Equipment is hung on the square barrel of an air cylinder by forks that slip round it from behind. This part closes a fork's open side and draws it tight. The barrel is 91 mm square with 11 mm corner radii; the fork is 20 mm high, and its two tips end 1 mm short of the barrel's front face, each with an M6 thread, 108 mm apart. One clamp carries up to 100 N of weight and a tipping moment of 15 N m, and it must not mark or crush the barrel. A column stands 61.5 mm in front of the barrel. With three clamps to a machine we need 60 a year.

The 1 mm gap at the tips means that the bar bears on the barrel and not on the fork, so the screws really clamp. A straight bar is enough: 124 x 20 x 12 mm, as high as the fork, with two 6.6 mm holes 108 mm apart.

About 1.25 kN in each screw is plenty. Friction on the front and back faces then resists tipping with 0.2 x 2,500 N x 91 mm = 45 N m, three times the need.

The barrel's flat ends 34.5 mm from the middle, so each screw bends the bar over a 19.5 mm lever. At 12 mm thickness that is about 51 MPa, low for 6061-T6. The screws must be set to a low torque, since a fully tightened M6 would bend the bar.

Aluminium is kind to the barrel's surface. The bar is sawn from flat stock, drilled in a jig, tumbled and anodised black.

CAD program (CadQuery, mm):

```python
"""Saddle bar."""

import cadquery as cq

CLEAR = {3: 3.4, 4: 4.5, 5: 5.5, 6: 6.6, 8: 9, 10: 11, 12: 13.5, 16: 17.5}  # ISO 273
SADDLE_W = 124
SADDLE_T = 20
SADDLE_BAR_T = 12
SADDLE_SCREW_GRID = (108, 250)


def pair(dx, x=0, y=0):
    return [(x - dx, y), (x + dx, y)]


SADDLE_SCREWS = pair(SADDLE_SCREW_GRID[0] / 2)

result = (
    cq.Workplane("XY")
    .box(SADDLE_W, SADDLE_T, SADDLE_BAR_T, centered=(True, True, False))
    .faces(">Z")
    .workplane(origin=(0, 0, SADDLE_BAR_T))
    .pushPoints(SADDLE_SCREWS)
    .hole(CLEAR[6])
)
```
